- Fixed axle of a scooter's front wheel; the wheel turns round it on two ball bearings. Positions are from the tyre's middle plane, + away from the brake.
- Bearing inner rings: bore 12 mm, outside 16.4 mm, corner radius 0.3 mm, at +26 to +34 and −14 to −6. The fork nuts clamp them endwise. They must stay 32 mm apart, never less, and nothing else stands between them.
- Room between the bearings: 24 mm across.
- Brake plate: 12 mm bore, from −14 to −40. Sleeves with a 10.5 mm bore start at +34 and −40.
- Fork arms: 5 mm thick, inner faces at +38 and −44, each with an M10 nut 8 mm thick. Nut caps leave room to +55 and −61.
- Worst load: 1,175 N at the brake-side arm, bending the axle over the bearing at −10.
- Rain and road salt.
- 200,000 a year.

The bending sets the steel. The arm's middle is 36.5 mm from the bearing's middle, so 1,175 N gives 42.9 N·m, about 253 MPa in a 12 mm section. 42CrMo4 hardened to 32 HRC yields far above that.

A 15 mm collar from −6 to +26 keeps the inner rings apart. It stays under their 16.4 mm outside, so it touches nothing that turns. Its length is held to 32 +0.03/0 mm, and its 0.25 mm root fillet clears the rings' corners.

The journals are ground to measure 11.99 mm with their coat, so that rings and brake plate slide on. The one on the brake side runs to −39. Necks of 9 mm lead to 15 mm of M10 thread at each end. The ends, at +52 and −58, pass the nuts and stay inside the caps.

At this volume both ends are extruded cold from wire of the collar's size and the threads are rolled. Cones join journals and necks, with no undercuts. A zinc coat, passivated black, resists salt.

CAD program (FreeCAD, mm):

```python
"""Axle."""

import FreeCAD as App
import Part
from FreeCAD import Vector

BOSS_Z = 34
TUBE_Z = -14
BORE = 12
BEARING_W = 8
JOURNAL_D = BORE - 0.01  # g6: the inner rings and the scooter's brake plate slide on
UPPER_SEAT_Z, LOWER_SEAT_Z = BOSS_Z - BEARING_W, TUBE_Z + BEARING_W  # the hub's shoulders (0/-0.03 apart) and the collar's faces (+0.03/0)
AXLE_L, AXLE_TOP, THREAD_D, THREAD_L = 110, 52, 10, 15  # M10 for the fork's nuts; the far end is longer, for the brake plate
AXLE_END = AXLE_TOP - AXLE_L
SHANK_D, JOURNAL_TOP, JOURNAL_END = 9, 33, -39
CENTRE_D, CENTRE_DEPTH = 7, 1  # the ends are dished
COLLAR_D, COLLAR_FILLET = 15, 0.25  # the collar carries the fork nuts' force from one inner ring to the other


def axle_end(tip, journal, collar, way):
    """From the tip inward: centre, thread, neck, journal and the face of the collar."""
    r, shank, run_out = THREAD_D / 2, SHANK_D / 2, tip - way * THREAD_L
    return [(0, tip - way * CENTRE_DEPTH), (CENTRE_D / 2, tip), (shank - 0.5, tip), (r, tip - way), (r, run_out), (shank, run_out), (shank, journal + way * 1.2),
            (JOURNAL_D / 2, journal), (JOURNAL_D / 2, collar), (COLLAR_D / 2, collar)]


def is_collar_root(edge):
    """The circles where the journals meet the collar."""
    return (
        not edge.Degenerated
        and isinstance(edge.Curve, Part.Circle)
        and abs(edge.Curve.Radius - JOURNAL_D / 2) < 0.001
        and LOWER_SEAT_Z - 1 < edge.Curve.Center.z < UPPER_SEAT_Z + 1
    )


rows = axle_end(AXLE_TOP, JOURNAL_TOP, UPPER_SEAT_Z, 1) + axle_end(AXLE_END, JOURNAL_END, LOWER_SEAT_Z, -1)[::-1]

profile = Part.Face(Part.makePolygon([Vector(x, 0, z) for x, z in rows + rows[:1]]))
axle = profile.revolve(Vector(0, 0, 0), Vector(0, 0, 1), 360)
result = axle.makeFillet(COLLAR_FILLET, [edge for edge in axle.Edges if is_collar_root(edge)])

Part.show(result)
```
